This part closes a drone's slide-in battery from above. Origin in the middle of the nose end, in the joint plane with the tray below; y toward the tail, z up, mm.

- Tray: 33 x 84 outside at the joint. A rim 0.45 thick, 0.55 in from the outside, stands 0.5 above the joint plane. The two are cemented.
- The upper cell's top is at z 9.0. The 16 mm stack may swell by 10%.
- A circuit board, 1.0 thick and 29.8 wide, stands across at y 5.5 to 6.5 and reaches z 10.4. Its upper edge must stay within 0.2 of its place.
- In the nose: a Micro-USB B port centred at x 6.6, z 0, and a charging lamp at x −4, z 1.1.
- The aircraft's bay has its ceiling at z 11.9, where its mouth narrows to x ±16.8; its tail face is at y 81.
- Fingers need a hold at the tail to draw the pack out.
- The material must be rated UL 94 V-0. Quantity: 100,000 a year.

Height is the tight dimension. The cells need 9.0 + 1.6 = 10.6 mm, and a 1 mm roof brings the outside to 11.6 mm, 0.3 mm under the bay's ceiling. Walls are 1 mm too, in a V-0 grade of PC-ABS that can be moulded and cemented.

The edge is recessed on the inside to go over the tray's rim, with 0.05 mm beside it and 0.1 mm above it for cement. This lap also lines the two halves up.

Ribs under the roof form a 1.3 mm slot on each side that holds the board's upper edge. The port's upper half and the lamp's 1.6 mm window are notches open to the joint plane, with sides that lean 3°, so the mould opens straight without slides.

At the tail a hook 26 mm wide and 1.2 mm thick stands 2.2 mm above the roof. It lies 1.5 mm behind the aircraft's tail face. That gap lets a fingernail in ahead of the hook, but not a fingertip, so the hold that fingers need is missed as drawn. The hook must stand 6.5 mm further back, which opens the gap to 8 mm for a fingertip. It then needs a step behind the tail wall to stand on, carried down to the joint plane and hollow from below, so that the mould still opens straight.

The part in build123d (millimetres):

```python
"""Battery lid. Drawn in the aircraft's place: the middle of the nose end, in the joint plane, is at (0, -29, 30.6)."""

import math
from build123d import *

WALL = 1.0
DRAFT = 1.0
FINE_DRAFT = 0.6
CORNER = 0.5
SHUT_DRAFT = 3  # the edges of notches in a wall, where the mould's halves shut on each other
PACK_HALF = 16.5
PACK_Y = (-29, 55)
PACK_SEAM = 30.6
PACK_TOP = 42.2
PACK_CORNER = 1.6
PACK_RIBS = [(13, 0.8, 1.6), (14, 0.4, 5.5)]  # the steps across its tail: half width, how proud, half height
PACK_LIP = (13, 1.2)
LIP_TOP = 44.4
PACK_LAP = (0.45, 0.5)  # the tray's rim enters the lid's: thickness and height
PACK_BOARD = (29.8, 17.2, 1.0)
PACK_BOARD_Y = -22.5
SOCKET_X = -4
SOCKET_Z = 27.5
SOCKET = (10, 5.5, 6)
USB_X, USB_WINDOW = 6.6, (8.3, 3.3)  # hugs the Micro-USB B receptacle, whose mouth stands in the wall
CHARGE_LAMP, LAMP_WINDOW = (SOCKET_X, 31.7), 1.6


def tan(degrees):
    return math.tan(math.radians(degrees))


def rectangle(x0, x1, y0, y1):
    return [(x0, y0), (x1, y0), (x1, y1), (x0, y1)]


def centred(at, size):
    return rectangle(at[0] - size[0] / 2, at[0] + size[0] / 2, at[1] - size[1] / 2, at[1] + size[1] / 2)


def outline(points, inset=0.0):
    """A flat face through the points, its edges moved in by inset."""
    area = sum(a[0] * b[1] - b[0] * a[1] for a, b in zip(points, [*points[1:], points[0]]))
    corners = [Vector(*p) for p in (points if area > 0 else points[::-1])]
    inward = [Vector(0, 0, 1).cross(b - a).normalized() for a, b in zip(corners, [*corners[1:], corners[0]])]
    return Face(Wire.make_polygon([p + (inward[k - 1] + inward[k]) * (inset / (1 + inward[k - 1].dot(inward[k]))) for k, p in enumerate(corners)]))


def tiers(points, *levels):
    """A ruled solid through one outline at several (z, inset)."""
    return Solid.make_loft([Pos(0, 0, z) * outline(points, inset).outer_wire() for z, inset in levels], ruled=True)


def drafted(points, z0, z1, draft=DRAFT, inset=0.0):
    """A prism that has the outline at z0 and narrows toward z1."""
    return tiers(points, (z0, inset), (z1, inset + abs(z1 - z0) * tan(draft)))


def rib(points, tip, root):
    """A rib or pad that has the outline at its tip and widens toward its root."""
    return drafted(points, tip, root, -FINE_DRAFT)


def notch(points, floor, mouth, draft=SHUT_DRAFT):
    """The cut for a notch in a wall, that has the outline at its floor and widens toward its mouth."""
    return drafted(points, floor, mouth, -draft)


def pack_body(z, wall=0.0, floor=None):
    """Tray or lid, from the seam to the height z; with wall, the room inside, under a floor as thick unless another is given."""
    up = 1 if z > PACK_SEAM else -1
    with BuildPart() as body:
        with BuildSketch(Plane.XY.offset(PACK_SEAM)):
            with Locations((0, sum(PACK_Y) / 2)):
                RectangleRounded(2 * (PACK_HALF - wall), PACK_Y[1] - PACK_Y[0] - 2 * wall, PACK_CORNER + 0.3 - wall)
        extrude(amount=z - PACK_SEAM - up * (wall if floor is None else floor), taper=FINE_DRAFT)
        if floor is None:
            fillet(body.edges().group_by(Axis.Z)[-1 if up > 0 else 0], CORNER if wall else 0.8)
    return body.part


def pack_windows(up):
    """Notches in the nose, open to the seam: half of the charging port in each, the socket's in the tray, the charging lamp's in the lid."""
    own = (CHARGE_LAMP[0], LAMP_WINDOW, CHARGE_LAMP[1] + LAMP_WINDOW / 2) if up > 0 else (SOCKET_X, SOCKET[0] + 0.2, SOCKET_Z - SOCKET[2] / 2 - 0.15)
    return [notch(centred((x, PACK_Y[0]), (width, 3)), z, PACK_SEAM - 2 * up) for x, width, z in (own, (USB_X, USB_WINDOW[0], PACK_SEAM + up * USB_WINDOW[1] / 2))]


def pack_half(z, lip):
    """What tray and lid share: a shell, the ribbed tail with its finger hook, slots for the board."""
    up = 1 if z > PACK_SEAM else -1
    with BuildPart() as half:
        add(pack_body(z))
        add([drafted(rectangle(-wide, wide, PACK_Y[1] - 0.6, PACK_Y[1] + proud), PACK_SEAM, PACK_SEAM + up * high) for wide, proud, high in PACK_RIBS])
        add(rib(rectangle(-PACK_LIP[0], PACK_LIP[0], PACK_Y[1] - PACK_LIP[1] - 0.25, PACK_Y[1] - 0.25), lip, z - up * 0.9))
        add(pack_body(z, WALL), mode=Mode.SUBTRACT)
        tip = z - up * (WALL + 1.3)
        for y in (PACK_BOARD_Y - PACK_BOARD[2] - 0.65, PACK_BOARD_Y + 0.65):
            add([rib(rectangle(side * 13.4, side * (PACK_HALF - 0.6), y - WALL / 2, y + WALL / 2), tip, z - up * WALL / 2) for side in (1, -1)])
    return half.part


with BuildPart() as lid:
    add(pack_half(PACK_TOP, LIP_TOP))
    add([pack_body(PACK_SEAM + PACK_LAP[1] + 0.1, WALL - PACK_LAP[0] - 0.05, 0), *pack_windows(1)], mode=Mode.SUBTRACT)

result = lid.part
```
